A centrifugal fan wheel circulates 200 °C moist air in an oven at 1350 rpm. Design the ring that ties the vanes' lower ends together on the inlet side.

All radii are from the shaft. There are 24 vanes, equally spaced, 1 thick, about 13 g each, reaching from radius 73 to 89. Each has a tab at its lower end, 4 long radially, from radius 74 to 78, and 1.5 high. The inlet nozzle, 126 outside diameter at its mouth, reaches up through the ring. Below, it flares outward on a 14 mm radius, centred at radius 77 and 3.5 above the vanes' lower edges. When hot it moves up to 2 mm off centre. A fixed deck lies 9.5 below the vanes' lower edges and rises 3, with the nozzle, when hot. Keep at least 3 mm of running clearance everywhere. The wheel is balanced as a whole. 600 a year.

At this speed the loads are small: a 13 g vane pulls outward with 0.013 x 141² x 0.081 = 21 N, and the ring takes half. Position and clearance matter more than strength, so a flat laser-cut ring of 1.5 mm 304 will do.

Its outside diameter of 180 just covers the vanes. The eye is 144, which leaves 6.9 mm to the nozzle's flare when cold and 3.4 when hot. A larger eye would thin the 1.9 mm of metal inside the slots.

The 24 slots, 4.2 x 1.2, give the tabs 0.2 of play, so all the vanes can be dropped in together. The tabs end flush with the ring's underside and are plug-welded from there, leaving the air passages clean. Below the ring, 8 mm remain to the deck, 5 when hot. Passivating follows welding.

The part in CadQuery (millimetres):

```python
"""Impeller ring."""

import cadquery as cq

PLATE = 1.5
INOX = 1.0
FAN_D = 180
FAN_EYE = 144
BLADES = 24
BLADE_ROOT = 73
BLADE_TAB = 4
TAB_AT = 3
TAB_PLAY = 0.2
bore = FAN_EYE

end = cq.Workplane("XY").circle(FAN_D / 2).circle(bore / 2).extrude(PLATE)
slots = (
    cq.Workplane("XY")
    .polarArray(BLADE_ROOT + TAB_AT, 0, 360, BLADES)
    .rect(BLADE_TAB + TAB_PLAY, INOX + TAB_PLAY)
    .extrude(PLATE)
)

result = end.cut(slots)
```
